A pump's liquid valve closes when a 25 mm rubber ball drops onto this ring. The ring lies in a pocket 34 mm across and 7 mm deep, measured from the joint face. A flat face on the next casting, with a bore of up to 22 mm, shuts it in. The same joint must be sealed by an O-ring of 30 mm bore and 2.5 mm cord, which also has to fit in the pocket. The ball lifts 6 mm, and grit up to 3.2 mm must pass. Back pressure reaches 8.6 bar, and the ball must neither jam nor be pushed through. Oil, water-based paint, slurry and waste water pass at 0 to 70 °C. Four to a pump makes 16,000 a year.

With four in every pump, the seat should be quick to make: a plain ring turned from 6061-T6 tube. It is 33.9 mm across, so it drops into the pocket with 0.1 mm of play, and 7 mm high to fill the depth.

The bore is 18 mm. A 25 mm ball would have to shrink by 28% to pass it. Above the bore a cone opens to 24 mm at 40° to the axis. The ball doesn't wedge in it unless friction exceeds tan 40° = 0.84. Lifted 6 mm, the ball clears the seat by 3.9 mm.

A 3.5 mm chamfer on the lower outside edge makes room for the O-ring. Chamfer, pocket wall and joint face form a three-cornered groove that squeezes the cord by about 17%, so neither casting needs a groove of its own.

The part in CadQuery (millimetres):

```python
"""Valve seat."""

import math
import cadquery as cq

SEAT_D, SEAT_PLAY, SEAT_H, SEAT_BORE, SEAT_MOUTH, SEAT_ANGLE, SEAT_CHAMFER = 34, 0.1, 7, 18, 24, 40, 3.5

outer, cone = (SEAT_D - SEAT_PLAY) / 2, (SEAT_MOUTH - SEAT_BORE) / 2 / math.tan(math.radians(SEAT_ANGLE))

result = (
    cq.Workplane("XZ")
    .polyline([(SEAT_BORE / 2, 0), (outer - SEAT_CHAMFER, 0), (outer, SEAT_CHAMFER), (outer, SEAT_H),
               (SEAT_MOUTH / 2, SEAT_H), (SEAT_BORE / 2, SEAT_H - cone)])
    .close()
    .revolve(360, (0, 0, 0), (0, 1, 0))
)
```
